- Turns four separate air lines through a right angle, from inside a robot's forearm out through its side cover.
- Datum: the two M3 screw bosses' face, and the line of the four outlets.
- Outlets point away from that face, in one row at 12 mm pitch. Inlets point forward along the arm, one for each outlet.
- All eight ports take M5 push-in fittings: 3.5 mm of thread, body 8 mm across and 12 mm long.
- The cover's outer face is 22 mm above the bosses' face; the outlet fittings' mouths must stand out of it so that tubes can be released.
- M3 threads lie 2 mm in front of the outlet line, 28 mm either side of the row's middle.
- A casting wall stands 6 mm behind the outlet line.
- 6 bar, dry air. 1,000 a year.

Four right-angle turns need only straight drillings that meet in pairs, so a piece of square bar will do. I saw 66 mm from 14 mm square 6061, drill and tap it, and anodise it black, since it shows through the cover.

The 14 mm height comes from the cover: 14 + 12 mm of fitting puts the mouths at 26 mm, 4 mm outside the cover's face. The block's back is 5 mm behind the outlet line, which leaves 1 mm to the casting's wall.

Each port has an M5 thread 5 mm deep, enough for the fitting's 3.5 mm, then a 2.5 mm drilling. The inlets lie 5 mm above the mounting face. Around the threads at least 2.5 mm of metal remains towards the back and the bottom. At 12 mm pitch the 8 mm fittings have 4 mm between them: too little for a finger, but enough for a slim release tool.

Two 3.4 mm holes go right through, near the ends.

CAD program (FreeCAD, mm):

```python
"""Air manifold, in the forearm's axes: x forward along the arm, y out through the cover, z along the row from its middle.
The bosses' face is at y = 22, the outlet line at x = 92."""

import FreeCAD as App
import Part
from FreeCAD import Vector

AIR_X, AIR_Z, AIR_Y, MANIFOLD = 92, (18, 6, -6, -18), 27, (87, 101, 22, 36)  # manifold: x from, to; y from, to
MANIFOLD_SCREWS = [(94, z) for z in (28, -28)]
# Rotations that point a hole's z out of the part
WAYS = {"+X": App.Rotation(Vector(1, 1, 1), 120), "+Y": App.Rotation(Vector(1, 0, 0), -90)}


def spot(way, level, at):
    """A place on the plane square to an axis, with its z pointing that way; at is (y, z) or (x, z)."""
    point = Vector(level, at[0], at[1]) if way == "+X" else Vector(at[0], level, at[1])
    return App.Placement(point, WAYS[way])


def block(x0, x1, y0, y1, z0, z1):
    return Part.makeBox(x1 - x0, y1 - y0, z1 - z0, Vector(x0, y0, z0))


PITCH = {5: 0.8}
TAP_DRILL = {5: 4.2}
DRILL_POINT = 0.182


def drilled_depth(kind, d, depth):
    """The depth of the drill's full diameter."""
    return depth + 1.5 * PITCH[d] + 0.25 if kind == "tap" else depth


def holes(part, rows):
    """Cuts those holes."""
    for kind, d, depth, way, level, points in rows:
        over = 0.01
        core = TAP_DRILL[d] if kind == "tap" else d
        drilled = drilled_depth(kind, d, depth)
        point = DRILL_POINT * core

        tool = Part.makeCylinder(d / 2, depth + over, Vector(0, 0, -depth))
        if core < d:
            tool = tool.fuse(Part.makeCylinder(core / 2, drilled - depth, Vector(0, 0, -drilled)))
        tool = tool.fuse(Part.makeCone(0, core / 2, point, Vector(0, 0, -drilled - point))).removeSplitter()

        tools = [tool.transformed(spot(way, level, at).toMatrix()) for at in points]
        part = part.cut(tools).removeSplitter()
    return part


MANIFOLD_HALF = 33
# kind, d, depth, way, level, points
MANIFOLD_HOLES = [
    ("tap", 5, 5, "+Y", MANIFOLD[3], [(AIR_X, z) for z in AIR_Z]),
    ("drill", 2.5, MANIFOLD[3] - AIR_Y, "+Y", MANIFOLD[3], [(AIR_X, z) for z in AIR_Z]),
    ("drill", 3.4, 14.5, "+Y", MANIFOLD[3], MANIFOLD_SCREWS),
    ("tap", 5, 5, "+X", MANIFOLD[1], [(AIR_Y, z) for z in AIR_Z]),
    ("drill", 2.5, MANIFOLD[1] - AIR_X + 2, "+X", MANIFOLD[1], [(AIR_Y, z) for z in AIR_Z]),
]

manifold = block(*MANIFOLD, -MANIFOLD_HALF, MANIFOLD_HALF)
manifold = holes(manifold, MANIFOLD_HOLES)

result = manifold
Part.show(result)
```
